The last double gear of a valve drive passes the torque to the output's toothed sector. It runs on a fixed, hardened 6 mm axle, between a steel plate at height 0 and a housing boss at 15.4 mm.

The sector belongs to a 66-tooth wheel of module 1.5, shifted by -0.4 module. It lies 1.1 to 9.5 mm high, 58.5 mm from the axle. The driving pinion has 12 teeth of module 1, shifted by +0.4, lies 7 to 15.7 mm high and is 36 mm away. Under that pinion, on the same axis, is a wheel 48.4 mm across, 1 to 7 mm high. All teeth have a 20° pressure angle.

The output turns 90° in 150 s and stalls against a stop at up to 67 Nm at the end of each run. Grease is for life, from -30 to 50 °C. We need 10,000 a year.

The distances fix the tooth counts: 12 teeth of module 1.5 towards the sector, 60 of module 1 towards the driving pinion. A 12-tooth pinion would be undercut, so it is shifted by 0.4 module, and the wheel by -0.4 to keep the distance.

At 67 Nm the sector pushes with 67 / 0.0495 = 1,350 N, and the driving pinion with about 410 N. I estimate 1,200 to 1,350 MPa on the flanks of the two meshes. That calls for hardened steel and an endurance test.

Pinion and wheel are two plain levels round one hole. A press can fill that, so the gear is sintered in one piece.

The pinion is 9.9 mm long and covers the sector's 8.4 mm. Its tips pass the neighbouring wheel by 0.7 mm. The 5 mm wheel starts at 10 mm, 0.5 mm above the sector, and ends 0.4 mm below the boss. The bore is 6.05 mm, so the gear turns freely on its axle.

CAD program (CadQuery, mm):

```python
"""Fifth gear."""

from math import acos, cos, degrees, pi, radians, sin, tan
import cadquery as cq


def polar(r, angle):
    return r * cos(radians(angle)), r * sin(radians(angle))


BOX_Z = 29
PLATE_T = 2.5
FLOOR_Z = BOX_Z + PLATE_T
PINION, SHIFT = 12, 0.4
STAGES = [(1.5, 66, 0.1), (1, 60, 0.12), (0.7, 68, 0.15), (0.6, 66, 0.18), (0.6, 54, 0.2), (0.5, 56, 0.2)]
BEARINGS = [195, 200, 118, 67, 10, -50]  # the way from each wheel to its pinion
WHEEL_Z = [(32.6, 41), (41.5, 46.5), (32.5, 38.5), (48, 51.5), (44, 46.5), (49, 51.5)]
PINION_Z = [None, (31.6, 41.5), (38.5, 47.2), (31.6, 48), (46.5, 51.5), (41.2, 49), (48.5, 52.5)]
AXLE_D = [None, 6, 4, 3, 3, 3, 2.3]
AXLE_GRIP = 0.02
AXLE_PLAY = [None, 0.05, 0.05, 0.05, 0.15, 0.15, -AXLE_GRIP]


def teeth(stage, pinion, z0, z1):
    """Involute teeth at 20 degrees with round roots, from z0 to z1; a tooth of the pinion and a gap of the wheel face each other."""
    m, z, backlash = STAGES[stage]
    z, shift, thin, phase = (PINION, SHIFT, 0, 180) if pinion else (z, -SHIFT, backlash, 180 / z)
    angle = radians(20)
    base, tip, root = m * z / 2 * cos(angle), m * (z / 2 + 1 + shift), m * (z / 2 - 1.25 + shift)
    low = max(base, root + m / 4)
    middle = 0.6 * low + 0.4 * tip

    def at(k, side, r):
        roll = acos(min(base / r, 1))
        half = (pi / 2 + 2 * shift * tan(angle) - thin) / z + tan(angle) - angle - tan(roll) + roll
        return polar(r, BEARINGS[stage] + phase + 360 * k / z + side * degrees(half))

    profile = cq.Workplane("XY", origin=(0, 0, z0)).moveTo(*at(0, -1, low))
    for k in range(z):
        profile = (
            profile.threePointArc(at(k, -1, middle), at(k, -1, tip))
            .lineTo(*at(k, 1, tip))
            .threePointArc(at(k, 1, middle), at(k, 1, low))
            .threePointArc(at(k + 0.5, 0, root), at(k + 1, -1, low))
        )
    return profile.close().extrude(z1 - z0)


k = 1
z0 = FLOOR_Z

pinion = teeth(k - 1, True, *(z - z0 for z in PINION_Z[k]))
wheel = teeth(k, False, *(z - z0 for z in WHEEL_Z[k]))

result = (
    pinion.union(wheel)
    .faces(">Z")
    .workplane(origin=(0, 0, 0))
    .hole(AXLE_D[k] + AXLE_PLAY[k])
)
```
